The controls of a lawn robot lie in an open well in its floating cover. The cut-out in the cover needs a lining that hides its edge and gives the fingers a smooth wall.

Datum: x from the wheel axle to the tail, z from the lawn, mm.

- Cut-out: half outline (136,74), (296,74), (314,52), corners R8, at z 200; it widens evenly upward, by 0.6 mm a side at z 240. The deck lies at z 230 in front and 217 at the tail; the lining must not stand above it.
- Screw bosses under the deck: (180,±82) and (275,±82), ends at z 206.5, for 3.5 mm screws from below.
- Controls inside reach from x 150 to 290 and y ±41; the cover shifts 10 mm any way.
- A switch below tops out at z 198.4, and the cover can dip 2.3 mm.
- Someone may lift the mower by the tail wall: 71 N upward.
- Outdoors; 20,000 a year.

The tightest place is the front, where the control at x = 150 may come 10 mm closer. A wall 1.9 to 2.6 mm thick, just inside the cut-out, keeps its inner face below x = 139 and still leaves over a millimetre.

The collar is a closed ring from z 204, 3.3 mm clear of the switch when the cover dips, up to 0.2 mm below the deck, following its slope. A gap of 0.3 to 0.8 mm to the cut-out lets it go in from below.

Four lugs, 2.5 mm thick, reach outward under the bosses. Lifting at the tail presses the rear pair against them with 71 x 134 / 95 = 100 N. With 50 N at 8 mm on a lug 11.2 mm wide at its root, where its corners are rounded, the stress is at most 35 MPa, which ASA bears. ASA also stands the sun. The walls taper slightly, so the ring draws straight from its mould.

The part in CadQuery (millimetres):

```python
"""Well collar."""

import math
import cadquery as cq

SEAM = 0.5  # gap between two panels
TOP_MIDDLE = [(124, 230), (200, 228), (266, 223), (342, 213)]  # the middle of the deck over the well, (x, z)
TOP_CREASES = (5, 8)  # the first and last lines are creases, rounded over that many mm
WELL = [(136, 74), (296, 74), (314, 52)]
WELL_FOOT = 204
COLLAR_SCREWS = [(x, y) for x in (180, 275) for y in (-82, 82)]
DRAFT = math.tan(math.radians(0.6))
SCREW_HOLE = 3.9
LUG = 2.5  # thickness of a lug under a screw's head


def both(half):
    """A whole outline, counter-clockwise, from its right half."""
    return [(x, -y) for x, y in half] + half[::-1]


def tapered(points, r, root, tip):
    """A solid through a rounded outline at two levels (z, inset)."""
    (z0, inset0), (z1, inset1) = root, tip
    return (
        cq.Workplane("XY", origin=(0, 0, z0))
        .polyline(points)
        .close()
        .offset2D(-r)
        .offset2D(r - inset0)
        .extrude(z1 - z0, taper=math.degrees(math.atan((inset1 - inset0) / (z1 - z0))))
    )


def under_deck(gap):
    """All that lies below the middle of the deck over the well, and gap above it."""
    a, b, c, d = (cq.Vector(x, z + SEAM + gap, 0) for x, z in TOP_MIDDLE)
    start = a + (b - a).normalized() * TOP_CREASES[0]
    middle = (b + c) * 0.5
    end = d + (c - d).normalized() * TOP_CREASES[1]
    return (
        cq.Workplane("XZ")
        .moveTo(start.x, WELL_FOOT - 10)
        .lineTo(start.x, start.y)
        .bezier([(b.x, b.y), (middle.x, middle.y)], includeCurrent=True)
        .bezier([(c.x, c.y), (end.x, end.y)], includeCurrent=True)
        .lineTo(end.x, WELL_FOOT - 10)
        .close()
        .extrude(100, both=True)
    )


lugs = (
    cq.Workplane("XY", origin=(0, 0, WELL_FOOT))
    .pushPoints([(x, y - math.copysign(2, y)) for x, y in COLLAR_SCREWS])
    .rect(12 - 2 * 3, 15 - 2 * 3)
    .offset2D(3)
    .extrude(LUG, taper=math.degrees(math.atan(2 * DRAFT)))
)
screw_holes = (
    cq.Workplane("XY", origin=(0, 0, WELL_FOOT - 1))
    .pushPoints(COLLAR_SCREWS)
    .circle(SCREW_HOLE / 2)
    .extrude(6)
)

collar = (
    tapered(both(WELL), 8, (WELL_FOOT, 0), (235, 0.4))
    .intersect(under_deck(-0.2))
    .union(lugs)
    .cut(tapered(both(WELL), 8, (WELL_FOOT - 1, 2.6), (236, 2.2)))
    .cut(screw_holes)
)

result = collar
```
